This part opens and shuts the outlet of a foam gun from inside a long barrel. All positions are measured back from the nozzle's outlet face.

- The nozzle has a 1.8 mm hole, 0.4 mm long, then a cone of 60° included angle that opens to a 4.05 mm bore. The bore ends at 20.5 mm.
- Packing rings of 3.5 mm bore seal on the part from 202.5 to 206.5 mm.
- A collar with a 3.55 mm hole seats against the part at 230 mm. Behind that it is tapped 2.5 x 0.45 as far as 237 mm.
- The collar draws the part back 4.5 mm. Flow should keep rising over that whole stroke.
- Shut, the outlet must hold as little foam as possible.
- A spring shuts it with 37 N. If foam has stuck it, the collar may pull with 480 N.
- Foam, propellant and acetone; 50,000 needed yearly.

Sealing in packing and on a cone calls for a straight, smooth, corrosion-proof rod. I use drawn 303 stainless, turned at both ends and then ground on shank, nose and cone.

The tip is a 1.7 mm pin that fills the 1.8 mm outlet and stands 0.1 mm proud, pushing foam out as it shuts. Behind it a 60° cone, up to 2.8 mm across, seats in the nozzle.

The nose stays at 2.8 mm as far as 15 mm, then widens to the 3.5 mm shank at 16 mm. Shut, the shank sits 4.5 mm deep in the nozzle's bore with 0.28 mm of gap all round. It throttles the foam until the full stroke draws it clear.

At 230 mm a square shoulder locates the collar, so length needs no adjusting. An undercut 1.1 mm wide lets the 2.5 mm thread finish cleanly. It is the weakest section that takes the whole pull, 1.9 mm across: 480 N / 2.84 mm² = 170 MPa.

The part in CadQuery (millimetres):

```python
"""Needle."""

from math import radians, tan
import cadquery as cq

TIP_X = -180
ORIFICE_D, PINTLE_D, PINTLE_PROUD = 1.8, 1.7, 0.1  # the shut needle fills the outlet, so the tip wipes clean
ORIFICE_LENGTH = 0.4
SEAT_ANGLE = 30
NEEDLE_D, NOSE_D, NOSE_LENGTH = 3.5, 2.8, 15  # the shank throttles the foam until the stroke draws it out of the nozzle's bore
NEEDLE_SHOULDER_X, NEEDLE_END_X, NEEDLE_THREAD, NEEDLE_RELIEF = 50, 56, (2.5, 0.45), 1.1  # the collar is screwed home on this shoulder


def relief(thread):
    """Diameter of the undercut behind an outside thread."""
    return round(thread[0] - 1.4 * thread[1], 1)


def round_solid(*points):
    """A solid of revolution whose outline runs through (diameter, z) corners."""
    corners = [(0, points[0][1]), *points, (0, points[-1][1])]
    return (
        cq.Workplane("XZ")
        .polyline([(d / 2, z) for d, z in corners])
        .close()
        .revolve(360, (0, 0, 0), (0, 1, 0))
    )


def on_seat(diameter):
    """Distance from the tip at which the seat's cone has this diameter."""
    return ORIFICE_LENGTH + (diameter - ORIFICE_D) / 2 / tan(radians(SEAT_ANGLE))


NEEDLE_POINT = [(PINTLE_D, -PINTLE_PROUD), (PINTLE_D, on_seat(PINTLE_D)), (NOSE_D, on_seat(NOSE_D)), (NOSE_D, NOSE_LENGTH), (NEEDLE_D, NOSE_LENGTH + 1)]
NEEDLE_SHOULDER, NEEDLE_END = NEEDLE_SHOULDER_X - TIP_X, NEEDLE_END_X - TIP_X

thread, neck = NEEDLE_THREAD[0], NEEDLE_SHOULDER + NEEDLE_RELIEF
needle = round_solid(
    *NEEDLE_POINT,
    (NEEDLE_D, NEEDLE_SHOULDER),
    (relief(NEEDLE_THREAD), NEEDLE_SHOULDER),
    (relief(NEEDLE_THREAD), neck),
    (thread, neck),
    (thread, NEEDLE_END - 0.3),
    (thread - 0.6, NEEDLE_END),
)

result = needle
```
